- Top of a robot's mast; the upper body bolts down on it and can be taken off again.
- Datum: the plate's centre.
- Below: four 20 mm square tubes, centred 40 to each side and 35 to front and rear, welded on and later powder-coated.
- Above: a steel foot, 6 thick, with 5.5 mm holes at 66 to each side and 24 to front and rear, and 6.2 mm holes for 6 mm dowels at 70 to each side.
- A cable grommet in the foot's centre has a 28 mm flange that hangs 2 below it.
- A finished skirt is lowered over the plate; its top opening is 184 across.
- Load: 102 N m tipping forward, when a guest leans on the tray.
- 150 a year.

The skirt sets the outside. At 160 mm the plate leaves 12 mm all round as the skirt comes down over it.

It is a flat disc of 6 mm S235, laser-cut. That thickness gives an M5 screw 6 mm of thread in the plate itself, so nobody has to hold nuts inside the mast. Taken only across the 48 mm between the screw rows, 102 N m pulls 1.1 kN on each of two screws, which M5 holds easily.

Two holes at 70 mm each side are reamed to 5.97 mm, so the 6 mm dowels press in and stay when the body is lifted off. They set the figure straight; the screws only clamp. The centre hole is 34 mm, so the grommet's flange hangs inside it and the two plates meet flat. Four 8 mm holes vent the closed tubes during coating.

The model, in CadQuery:

```python
"""Waist plate."""

import cadquery as cq

DOWEL_D = 6
DOWEL_SEAT = DOWEL_D - 0.03
GROMMET_HOLE = 24
HEAVY = 6
MAST_X = 40
MAST_Y = 35
VENT_D = 8
WAIST_PLATE_R = 80
WAIST_SCREWS = (132, 48)
WAIST_DOWELS = [(-70, 0), (70, 0)]


def corners(width, depth):
    return [(x * width / 2, y * depth / 2) for x in (-1, 1) for y in (-1, 1)]


plate = (
    cq.Workplane("XY")
    .circle(WAIST_PLATE_R)
    .circle((GROMMET_HOLE + 10) / 2)
    .pushPoints(corners(*WAIST_SCREWS))
    .circle(5 / 2)
    .pushPoints(WAIST_DOWELS)
    .circle(DOWEL_SEAT / 2)
    .pushPoints(corners(2 * MAST_X, 2 * MAST_Y))  # vents the uprights
    .circle(VENT_D / 2)
    .extrude(HEAVY)
)

result = plate
```
